Please design the crosspiece that ties the two sides of a small tracked field machine together. It runs between two upright 6061 side plates, 6 mm thick, whose inner faces are 380 mm apart. Take the middle between them, at the crosspiece's top, as datum.

A 2 mm chassis plate lies on that top. On the plate, 172 mm either side of the datum, stand two 20 mm round pillars that carry the upper frame; each has an M6 thread in its foot and must be pulled down onto the crosspiece. Only the underside is open to a tool.

The tracks try to splay the side plates. In the worst bump one crosspiece takes 60 N m of bending in the vertical plane, along its whole length. You have 45 mm below the datum, because a tool arm passes underneath, and 30 mm in the direction of travel. Mud and fertilizer reach it. We need four a year.

The moment is the same all along, so the drilled sections near the ends govern. I take 20 × 40 × 2 box tube in 6061-T6, stood on edge, sawn to 380 and TIG welded to the plates.

With its holes the tube keeps a section modulus of about 1,380 mm³, so 60 N m gives 43 MPa. Beside a weld this alloy keeps roughly 100 MPa. A 20 × 20 tube with the same holes would see about 150 and fail. The 40 mm depth leaves 5 mm above the tool arm's space.

At 172 mm each side, the upper wall has a 6.6 mm hole for the pillar's M6 screw. The lower wall has an 11 mm hole in line, which lets the 10 mm screw head through to bear on the inside of the upper wall. The screw then clamps one 2 mm wall and cannot crush the tube. The tube is coated with the welded frame against the salts.

CAD program (OpenSCAD, mm):

```openscad
// Cross tube. Its length runs along z and y points up; the origin is in the tube's centre, 20 mm below the brief's datum.

$fn = 96;
eps = 0.01;

CLEAR = 6.6;  // clearance hole for M6
CHASSIS_X = 190;
BOX_W = 20;
BOX_H = 40;
BOX_WALL = 2;
BOX_R = 3;
BOX_ACCESS = 11;  // lets a screw's head through to the upper wall
PILLAR_X = 172;

length = 2 * CHASSIS_X;
cross_holes = [-PILLAR_X, PILLAR_X];

module rounded_rectangle(w, h, r) {
    offset(r = r)
        square([w - 2 * r, h - 2 * r], center = true);
}

// Hole along y through one wall, whose middle is at y
module bore(y, z, d) {
    translate([0, y, z])
        rotate([90, 0, 0])
            cylinder(d = d, h = BOX_WALL + 2 * eps, center = true);
}

difference() {
    linear_extrude(height = length, center = true)
        difference() {
            rounded_rectangle(BOX_W, BOX_H, BOX_R);
            rounded_rectangle(BOX_W - 2 * BOX_WALL, BOX_H - 2 * BOX_WALL, BOX_R - BOX_WALL);
        }
    for (z = cross_holes) {
        bore((BOX_H - BOX_WALL) / 2, z, CLEAR);
        bore(-(BOX_H - BOX_WALL) / 2, z, BOX_ACCESS);
    }
}
```
